The camera of a lane-following rover looks forward and down through this piece, which stands on a flat-topped pillar. Measure from the camera board's lower edge, which must lie 3 mm above the pillar's top. From there the board, 25 wide and 24 long, rises forward at 30 degrees. It has 2.2 holes 2 and 14.5 up the slope, 10.5 to each side. Its lens housing, 8.5 square, points through the bracket 14.5 up the slope, and a flex 7.6 wide runs to it from 4 up. The pillar takes 3 mm screws 12.8 behind the edge on the centreline, and 5.1 behind it, 5.7 to each side. A USB plug slides forward just 0.7 above the level of the board's lower edge. The camera weighs about 3 g. Ten a year, indoors.

The aim of the camera depends on one angle, so foot and slope are a single bent plate, 25 wide and 3 thick, with no joint to slip. Three grams load it with nothing; the thickness comes from the 3 mm between pillar and board edge, and it also lets the screw heads sink in. They have to, because the USB plug passes 0.7 above the foot. The countersinks are 6 across, for flush heads.

The window in the slope is 16 long and 9.4 wide. It clears the lens housing by 0.45 a side and starts low enough for the flex, so the board lies flat. Four 2.2 holes take M2 screws with nuts on the underside.

It is printed in PETG on its foot, with supports under the slope. Layers of 0.15 keep the steps on the camera's seat small.

The model, in build123d:

```python
"""Camera bracket."""

from math import cos, radians, sin, tan
from build123d import *

WALL = 3
M3_CLEAR = 3.4
BRACKET_HOLES = [(-19.8, 0), (-12.1, -5.7), (-12.1, 5.7)]
BEND_X, BRACKET_BACK, CAMERA_TILT = -7, 16.5, 30
CAMERA_L = 24
CAMERA_W = 25
LENS_X = 14.5
BRACKET_HEAD_D = 6  # the foot's screws are sunk, as the data plug passes over them
LENS_WINDOW_X, LENS_WINDOW, M2_CLEAR = 11.2, (16, 9.4), 2.2
CAMERA_HOLES = [(x, y) for x in (2, LENS_X) for y in (-10.5, 10.5)]  # Raspberry Pi camera, 21 x 12.5

tilt = radians(CAMERA_TILT)
tip = (CAMERA_L * cos(tilt), CAMERA_L * sin(tilt))
with BuildPart() as bracket:
    with BuildSketch(Plane.XZ):
        Polygon((-BRACKET_BACK, 0), (-BRACKET_BACK, -WALL), (WALL * tan(tilt / 2), -WALL),
                (tip[0] + WALL * sin(tilt), tip[1] - WALL * cos(tilt)), tip, (0, 0), align=None)
    extrude(amount=CAMERA_W / 2, both=True)
    with Locations(*[(x - BEND_X, y) for x, y in BRACKET_HOLES]):
        CounterSinkHole(M3_CLEAR / 2, BRACKET_HEAD_D / 2, WALL, 90)
    with BuildSketch(Plane.XY.rotated((0, -CAMERA_TILT, 0))):
        with Locations((LENS_WINDOW_X, 0)):
            Rectangle(*LENS_WINDOW)  # for the lens and its flex
        with Locations(*CAMERA_HOLES):
            Circle(M2_CLEAR / 2)
    extrude(amount=-WALL, mode=Mode.SUBTRACT)

result = bracket.part
```
